- One of a pair of ears through which a ram lifts a robot's forearm.
- Datum: the elbow axis. x runs along the forearm to the wrist, z up, y = 0 in the middle.
- It stands on a titanium cross tube, 60 in diameter, at x = 215, z = 55.
- The ram's eye is 19 wide, 15 in radius, on a 16 mm pin at x = 280, z = 55. It comes from below and needs a gap of 20 between the ears.
- The pin's head has a notch for an M4 screw, 13.5 from the pin's centre. The screw keeps the pin from turning.
- The forearm's roof is at z = 112.
- The ram's peak of 10 kN is shared by the two ears. As the arm moves, it comes at anything from 50° to 150° to x.
- 80 a year.

Each ear takes 5 kN. In 6 mm plate the pin presses on its hole with 5,000 / (16 × 6) = 52 MPa. The ear is also a short cantilever, with the pin 35 mm in front of the tube. Where it leaves the tube it is about 65 high, so bending is 175,000 / (6 × 65² / 6) = 41 MPa. Titanium grade 2 yields at 275.

Titanium is the choice because the ear is welded to a titanium tube. Its outline is laser-cut. It closes round the tube in a ring about 10 mm wide, which gives a full circle of weld, and tapers to 12 mm of metal beyond the pin hole.

The 16 mm hole is reamed after welding, through both ears at once, as weld shrinkage would otherwise put them out of line.

The M4 hole lies on the tube side of the pin. Both ears have it, so one blank serves for left and right.

The part in CadQuery (millimetres):

```python
"""Forearm lug, drawn with y = 0 in the middle of its own thickness; the two ears stand at y = -13 and y = 13."""

import cadquery as cq

PIN_HEAD = {"Ram foot pin": 24, "Link eye pin": 34, "Forearm eye pin": 24, "Wrist ram pin": 28, "Wrist pin": 28, "Crank pin": 18}
LOCK_R = {name: d / 2 + 1.5 for name, d in PIN_HEAD.items()}  # here the head of an M4 screw stands in a notch of the pin's head
RAM_PIN = 16
CROSS_TUBE = (215, 55)
CROSS_D = 60
FORE_EYE = (280, 55)
FORE_LUG_T = 6

(x, z), (tip, level) = CROSS_TUBE, FORE_EYE
part = (
    cq.Workplane("XZ")
    .polyline([(tip + 20, level - 16), (tip + 20, level + 16), (x - 40, z + 54), (x - 40, z - 54)])
    .close()
    .extrude(FORE_LUG_T / 2, both=True)
    .edges("|Y and >X")
    .fillet(18)
    .edges("|Y and <X")
    .fillet(39)
)
part = part.cut(
    cq.Workplane("XZ")
    .pushPoints([CROSS_TUBE])
    .circle((CROSS_D + 0.2) / 2)
    .pushPoints([FORE_EYE])
    .circle(RAM_PIN / 2)
    .pushPoints([(tip - LOCK_R["Forearm eye pin"], level)])
    .circle(4 / 2)
    .extrude(FORE_LUG_T, both=True)
)

result = part
```
